Two inductive sensors on a gripper's left flank must see where its crosshead is, and this part carries the position to them. The datum is the middle of a 7.2 mm wide groove's floor in the crosshead's front, with an M3 thread. The part goes left, then back through a 7 mm high groove, centred on the datum and open to 23.3 mm left. It ends in an aluminium guide from 22 to 23.1 mm left and from 13.3 mm below to 3 mm above the datum. The sensors look at it 6.5 mm below the datum, with their spots 57.75 and 22.55 mm behind it when closed. They switch when an edge is 1 mm short of a spot. "Closed" must come 0.4 mm before the end of a 33.4 mm stroke, as the gripper's toggle locks only in the last 0.6 mm. To set this, both sensors slide together up to 0.6 mm each way along the stroke. The only load is sliding friction. 800 a year.

The sensors respond to steel much further off than to aluminium, so a steel flag stands out against its guide. DC01 sheet 0.91 mm thick runs in the 1.1 mm guide with 0.19 mm to spare. It is cut by laser, bent once at 1 mm inside radius and zinc-plated.

The root is 7 mm wide and sits in the crosshead's groove, so one screw holds it without letting it turn. The shank is 5 mm wide to pass the 7 mm groove. At its end a paddle 4 mm long drops to 12.8 mm below the datum and covers the sensors' line.

The rear edge lies 57.75 − 1 + 0.4 = 57.15 mm behind the datum, which puts the "closed" signal where it is wanted. Its corners are bevelled 0.8 mm to find the guide. The 3.8 mm hole leaves the M3 screw 0.4 mm each way, which takes up errors in the bend's place to the left and right. It can't take up an error in the bend's angle, as 1° moves the paddle 57.15 × tan 1° = 1 mm sideways; the guide springs the shank back with 1 or 2 N. Nor can it take up errors in the 57.15 mm, since the screw points along the stroke: a flag 0.4 mm too short could lose the "closed" signal, and one more than 0.2 mm too long would give it before the toggle locks. So the sensors must be slid to suit each flag, with the gripper locked.

The part in build123d (millimetres):

```python
"""Sensor flag. Its origin is the middle of the groove's floor in the crosshead's front; x points right, y forward and z up. Shank and paddle run in the body's guide, which takes up the bend's error with 1 or 2 N."""

from build123d import *

LEAD = 0.3  # default lead-in at a hole's mouth; the flag's screw hole has none
SHAFT_Y = 100
CRANK_R = 12
OVER_CENTRE = 0.6
PIN_Y = SHAFT_Y - CRANK_R - OVER_CENTRE
CROSSHEAD_NOSE = 7.5
CASE_Y = 55
TROUGH_X = -0.25
TROUGH_L = 43.2
SENSOR_EYE = 4
FLAG_T, FLAG_BEND_R, FLAG_X, FLAG_HOLE = 0.91, 1, 22.1, 3.8
FLAG_ROOT_W, FLAG_ROOT_OVER, FLAG_SHANK_W, PADDLE_L, PADDLE_DROP, FLAG_LEAD = 7, 4, 5, 4, 12.8, 0.8
SWITCH_REACH = 1  # a sensor switches when the paddle's edge is this far short of its spot
SWITCH_CLOSED = 0.4  # piston travel from the stop at which "closed" comes: less than OVER_CENTRE, so only once the toggle is locked
CLOSED_SPOT_Y = CASE_Y + TROUGH_X - TROUGH_L / 2 + SENSOR_EYE
FLAG_Y = PIN_Y + CROSSHEAD_NOSE
FLAG_L = FLAG_Y - (CLOSED_SPOT_Y + SWITCH_REACH - SWITCH_CLOSED)


def turned(*outline):
    """A solid of revolution about z through (radius, z) corners."""
    with BuildPart() as part:
        with BuildSketch(Plane.XZ):
            Polygon(*outline, align=None)
        revolve(axis=Axis.Z)
    return part.part


def hole(*steps, lead=LEAD, point=0):
    """The room of a stepped hole with a chamfered mouth at z = 0, reaching down -z; point: the depth of a drill's cone."""
    mouth = steps[0][0] / 2
    outline, top = [(0, 0), (mouth + lead, 0)], lead
    for d, depth in steps:
        outline += [(d / 2, -top), (d / 2, -depth)]
        top = depth
    outline = list(dict.fromkeys(outline))
    return turned(*outline, (0, -top - point))


def bore(tool, outward, *mouths):
    """Cuts the room of a hole at each mouth, in a face that looks the outward way."""
    with Locations(*[Plane(origin=mouth, z_dir=outward).location for mouth in mouths]):
        add(tool, mode=Mode.SUBTRACT)


t, r = FLAG_T, FLAG_BEND_R
with BuildPart() as flag:
    with BuildSketch() as plan:
        Polygon((FLAG_ROOT_OVER, 0), (FLAG_ROOT_OVER, t), (-FLAG_X - t, t), (-FLAG_X - t, -FLAG_L), (-FLAG_X, -FLAG_L), (-FLAG_X, 0), align=None)
        fillet(plan.vertices().sort_by_distance((-FLAG_X, 0, 0))[0], r)
        fillet(plan.vertices().sort_by_distance((-FLAG_X - 2 * t, 2 * t, 0))[0], r + t)
    extrude(amount=FLAG_SHANK_W / 2, both=True)
    with Locations((0, t / 2, 0)):
        Box(2 * FLAG_ROOT_OVER, t, FLAG_ROOT_W)
    with Locations((-FLAG_X - t / 2, PADDLE_L / 2 - FLAG_L, -PADDLE_DROP / 2)):
        Box(t, PADDLE_L, PADDLE_DROP)
    chamfer(flag.edges().filter_by(Axis.X).group_by(Axis.Y)[0], FLAG_LEAD)
    bore(hole((FLAG_HOLE, t), lead=0), (0, 1, 0), (0, t, 0))

result = flag.part
```
